Users swap the fingers of a gripper by hand, and each finger must return to the same place. This part locates it: four a gripper, 6,000 a year. It sits half in a hardened steel jaw and half in the finger, in two facing seats of 10 H7, each 4 mm deep, with an M6 screw through the middle. It has to stay in the jaw when the finger comes off. The worst side load is about 1 kN, when one finger takes the whole thrust at 8 bar and two of these share it.

One end must hold and the other must slip, in two seats of the same size. I turn it from 420 stainless, harden it and grind the outside to two diameters.

The finger's end is 9.995 mm and slides in by hand. In the jaw, a band of 10.02 mm gives a light press. It starts 0.5 mm below the jaw's face, so it never reaches the finger's seat. A long tapered nose, 0.8 mm, starts the press and shows which end goes into the jaw; the other end has only a 0.3 mm chamfer.

The whole length is 7.5 mm, 0.5 mm less than the two seats together, taken off the finger's end. With tolerances of 0.1 mm either way on each seat's depth and 0.2 mm on the sleeve, one of the full 8 mm can hold the finger up to 0.4 mm off the jaw's face; this one leaves at least 0.1 mm free. A 6.4 mm bore clears the M6 screw and leaves a wall of 1.8 mm. A side load of 1 kN on the finger's 3.2 mm of straight length presses with 1,000 / (10 x 3.2) = 31 MPa.

CAD program (build123d, mm):

```python
"""Centring sleeve. The end with the long nose goes into the jaw."""

from build123d import *

LEAD_IN = 0.3
SLEEVE_D = 10
SLEEVE_L = 7.5  # 0.5 less than the two seats together, so that the finger always meets the jaw's face
SLEEVE_SLIP = 0.005  # 10 h6: the finger goes on and off by hand
SLEEVE_BORE, SLEEVE_PRESS, SLEEVE_BAND, SLEEVE_NOSE = 6.4, 0.02, 3.5, 0.8  # only a band inside the jaw is tight


def turned(*profile):
    """A profile of (radius, z) revolved about z."""
    with BuildPart() as part:
        with BuildSketch(Plane.XZ):
            Polygon(*profile, align=None)
        revolve(axis=Axis.Z)
    return part.part


bore, slip, tight, band = SLEEVE_BORE / 2, (SLEEVE_D - SLEEVE_SLIP) / 2, (SLEEVE_D + SLEEVE_PRESS) / 2, SLEEVE_L - SLEEVE_BAND

result = turned((bore, 0), (slip - LEAD_IN, 0), (slip, LEAD_IN), (slip, band), (tight, band),
              (tight, SLEEVE_L - SLEEVE_NOSE), (tight - LEAD_IN, SLEEVE_L), (bore, SLEEVE_L))
```
